Please design a flat insulator to go between the two windings of an induction motor, at the ends of its core. Four are used per motor, left and right at each end, so 80,000 a year.

Take the core's end face and the shaft axis as datums. The main coil sides end 15 mm from the face. On each side of the motor they cover radii of 39.7 to 53.6 mm and 57° above and below horizontal. The auxiliary end turns start 16 mm from the face. Their coil sides pass through this gap from 63° above and below horizontal.

A film band with an inner radius of 54.1 mm surrounds the place. Inside, rotating parts sweep a radius of 37.7 mm. The windings work on 220 V and on a capacitor rated at 450 V. The insulator is slipped in by hand and varnished with the coils.

The gap between the windings is 1 mm, and a flat layer is all that it needs. I use 0.35 mm polyester film, die-cut, which slips in easily and leaves the varnish room to soak in.

A full ring would be in the way of the auxiliary coil sides, which pass through the same plane. So each piece is a crescent of 118°. It reaches 2° past the main coils at both ends and stops 4° short of the auxiliary ones.

The outer edge has a radius of 54.0 mm, about 0.1 mm inside the film band, so hardly any open path is left between the two insulators. The inner edge, at 39.7 mm, is level with the main coil sides. That covers them fully and keeps the film 2 mm away from the rotating parts.

CAD program (build123d, mm):

```python
"""Phase sheet. A crescent between the ends of the main coil sides and the auxiliary end turns.
Drawn flat: Z is the shaft axis, Y is horizontal, and z = 0 is the side on the main coil sides, 15 mm out from the core's end face."""

from build123d import *

SLOT_TOP = 38.7
WEDGE_T = 1
MAIN_TURNS = (3.5, 54.5, 63.5)
PAPER_R = MAIN_TURNS[1] - 0.02
PAPER_T = 0.35


def outline(points):
    """A polygon; a third number rounds that corner."""
    with BuildSketch() as s:
        with BuildLine():
            Polyline([p[:2] for p in points], close=True)
        make_face()
        for p in points:
            if len(p) > 2:
                fillet(s.vertices().sort_by_distance((*p[:2], 0))[0], p[2])
    return s.face()


def sector(r0, r1, x0, x1, middle, angle):
    """A part of a ring about X."""
    with BuildPart() as p:
        with BuildSketch():
            add(outline([(x0, r0), (x1, r0), (x1, r1), (x0, r1)]))
        revolve(axis=Axis.X, revolution_arc=angle)
    return Rot(middle - angle / 2, 0, 0) * p.part


with BuildPart() as p:
    add(Rot(0, -90, 0) * sector(SLOT_TOP + WEDGE_T, PAPER_R - PAPER_T - 0.1, 0, PAPER_T, 0, 118))

result = p.part
```
